This is the rearmost piece of a cargo carrier's deck, closing the hull between the last hatches and the stern. 100 a year.

Datum: the deck's centre line, on the seam to the next panels; distances run aft.
- Half of the 2 mm seam is yours. The deck's edge is at 190 mm, 1,400 mm wide, with 155 mm corner radii.
- Steel bearers under the seam reach 25 mm aft. M5 threads: 11 mm aft, at 120, 337 and 540 mm to each side.
- The hull's rim carries the edge on sealing tape, from 155 mm aft. M5 bolts run 25 mm in from the edge: at 75, 225, 375 and 525 mm to each side, and 15 degrees round each corner from the side.
- A steel strip is riveted on top along the same line, with 4 mm rivets at 0, 150, 263, 327 and 450 mm, and at 34 and 62 degrees round the corners.
- People step on it: 1 kN on 100 x 100 mm. Rain, spray and bare hands.

Between bearer and rim tape the panel spans 130 mm. A foot's 1 kN, spread over 100 mm, bends it with 20 Nm. If only the 100 mm under the foot resists, 3 mm sheet sees 20,000 / 150 = 133 MPa, against a yield of 193 for 5052-H32. So 3 mm flat sheet does without folds or ribs, and this alloy stands up to water.

One piece runs the full width, so the only joint is the seam, most of which lies over the bearers.

Screw holes are 5.5 mm, which gives the M5 screws some play between steel bearers and plastic rim. Rivet holes are 4.2 mm, a closer fit, since the rivets tie the panel to the strip.

It is laser-cut in one go, holes included. The edges of the outline are then broken by 0.3 mm on both faces, for the hands and so that the powder coating holds there.

CAD program (build123d, mm):

```python
"""Stern panel. The brief's datum lies at x = 0, y = -1120; aft is -y, and z = 0 is the underside."""

import math
from build123d import *

def sin(a):
    return math.sin(math.radians(a))


def cos(a):
    return math.cos(math.radians(a))


SIDES = (-1, 1)
DECK_X, DECK_STERN, DECK_BOW, DECK_STERN_R, DECK_BOW_R = 700, -1310, 1585, 155, 585
DECK_T = 3
SEAM = 2
BREAK = 0.3
SEAM_X, SILL_X, HATCH_L, HATCH_FROM = 234, 440, 1020, -1120
BEARER_YS = [HATCH_FROM + k * HATCH_L for k in range(3)]
ANCHOR_SCREW_X = 620
ANCHOR_SCREW_PITCH = 40
SCREW_OFF, SCREW_STEPS, CROSS_SCREW_X, OUTRIGGER_SCREW_XS = 11, (-470, -160, 160, 470), 120, ((SEAM_X + SILL_X) / 2, 540)
RIM_BOLT_IN = 25
RIM_BOLT_PITCH = 160
RIM_RIVET, RIVET_OFF = 4, 32  # between the bolts, and either side of each stanchion's foot
STANCHION_YS, STANCHION_STERN_X, STANCHION_STERN_ARC, STANCHION_BOW_ARCS = (-660, -20, 620), 295, 48, (24, 72)
CLEARANCE = {3: 3.4, 4: 4.5, 5: 5.5, 6: 6.6, 8: 9, 10: 11, 12: 13.5}


def grid(dx, dy, at=(0, 0)):
    """The two or four corners of a hole pattern."""
    return [(at[0] + i * dx / 2, at[1] + j * dy / 2) for i in (SIDES if dx else (0,)) for j in (SIDES if dy else (0,))]


def deck_outline(inset=0):
    with BuildSketch() as sketch:
        with Locations((0, (DECK_BOW + DECK_STERN) / 2)):
            Rectangle(2 * (DECK_X - inset), DECK_BOW - DECK_STERN - 2 * inset)
        fillet(sketch.vertices().group_by(Axis.Y)[0], DECK_STERN_R - inset)
        fillet(sketch.vertices().group_by(Axis.Y)[-1], DECK_BOW_R - inset)
    return sketch.sketch


def round_deck(inset, ys, stern_xs, stern_arcs, bow_arcs):
    """Stations (x, y, heading outward) along the deck's edge, on both sides."""
    right = [(DECK_X - inset, y, 0) for y in ys] + [(x, DECK_STERN + inset, -90) for x in stern_xs]
    for radius, y, arcs in ((DECK_STERN_R, DECK_STERN + DECK_STERN_R, [-a for a in stern_arcs]), (DECK_BOW_R, DECK_BOW - DECK_BOW_R, bow_arcs)):
        right += [(DECK_X - radius + (radius - inset) * cos(a), y + (radius - inset) * sin(a), a) for a in arcs]
    return [(-x, y, 180 - a) for x, y, a in right] + right


RIM_BOLT_YS = [BEARER_YS[1] + k * RIM_BOLT_PITCH for k in range(-6, 7)]
RIM_BOLTS = [(x, y) for x, y, _ in round_deck(RIM_BOLT_IN, RIM_BOLT_YS, (75, 225, 375, 525), (15,), range(0, 81, 16))] + [(0, DECK_BOW - RIM_BOLT_IN)]
BETWEEN_BOLTS = [y - RIM_BOLT_PITCH / 2 for y in RIM_BOLT_YS[1:]]
RIM_RIVETS = [(x, y) for x, y, _ in round_deck(
    RIM_BOLT_IN, [y for y in BETWEEN_BOLTS if y not in STANCHION_YS] + [y + s * RIVET_OFF for y in STANCHION_YS for s in SIDES],
    (150, STANCHION_STERN_X - RIVET_OFF, STANCHION_STERN_X + RIVET_OFF, 450), [STANCHION_STERN_ARC + s * 14 for s in SIDES],
    [8, 40, 56, 86] + [a + s * 3 for a in STANCHION_BOW_ARCS for s in SIDES])] + [(0, DECK_STERN + RIM_BOLT_IN)]
HATCH_YS = [y + HATCH_L / 2 for y in BEARER_YS[:2]]
STRINGER_SCREWS = [(x, y + step) for x in (-SCREW_OFF, SCREW_OFF) for y in HATCH_YS for step in SCREW_STEPS]
DECK_SCREWS = [(s * seam + x, y) for seam in (SEAM_X, SILL_X) for s in SIDES for x, y in STRINGER_SCREWS]
DECK_SCREWS += [p for y in BEARER_YS for x in (CROSS_SCREW_X, *OUTRIGGER_SCREW_XS) for p in grid(2 * x, 2 * SCREW_OFF, (0, y))]
DECK_SCREWS += [p for y in STANCHION_YS for p in grid(2 * ANCHOR_SCREW_X, ANCHOR_SCREW_PITCH, (0, y))]


def deck_piece(x0, x1, y0, y1, thickness, holes=(), width=0):
    """What lies of the deck's outline between those lines; with a width, only a strip along its edge."""
    holes = [(RIM_RIVET + 0.2, p) for p in RIM_RIVETS] + [(CLEARANCE[5], p) for p in RIM_BOLTS + DECK_SCREWS] + list(holes)
    with BuildPart() as piece:
        with BuildSketch():
            add(deck_outline())
            if width:
                add(deck_outline(width), mode=Mode.SUBTRACT)
            Polygon((x0, y0), (x1, y0), (x1, y1), (x0, y1), align=None, mode=Mode.INTERSECT)
            for d in sorted({d for d, _ in holes}):
                with Locations(*[p for size, p in holes if size == d]):
                    Circle(d / 2, mode=Mode.SUBTRACT)
        extrude(amount=thickness)
    return piece.part


PAST = 2000
part = deck_piece(-PAST, PAST, -PAST, BEARER_YS[0] - SEAM / 2, DECK_T)

with BuildPart() as piece:
    add(part)
    chamfer([edge for face in piece.faces().filter_by(Plane.XY) for wire in face.wires() if len(wire.edges()) > 2 for edge in wire.edges()], BREAK)

result = piece.part
```
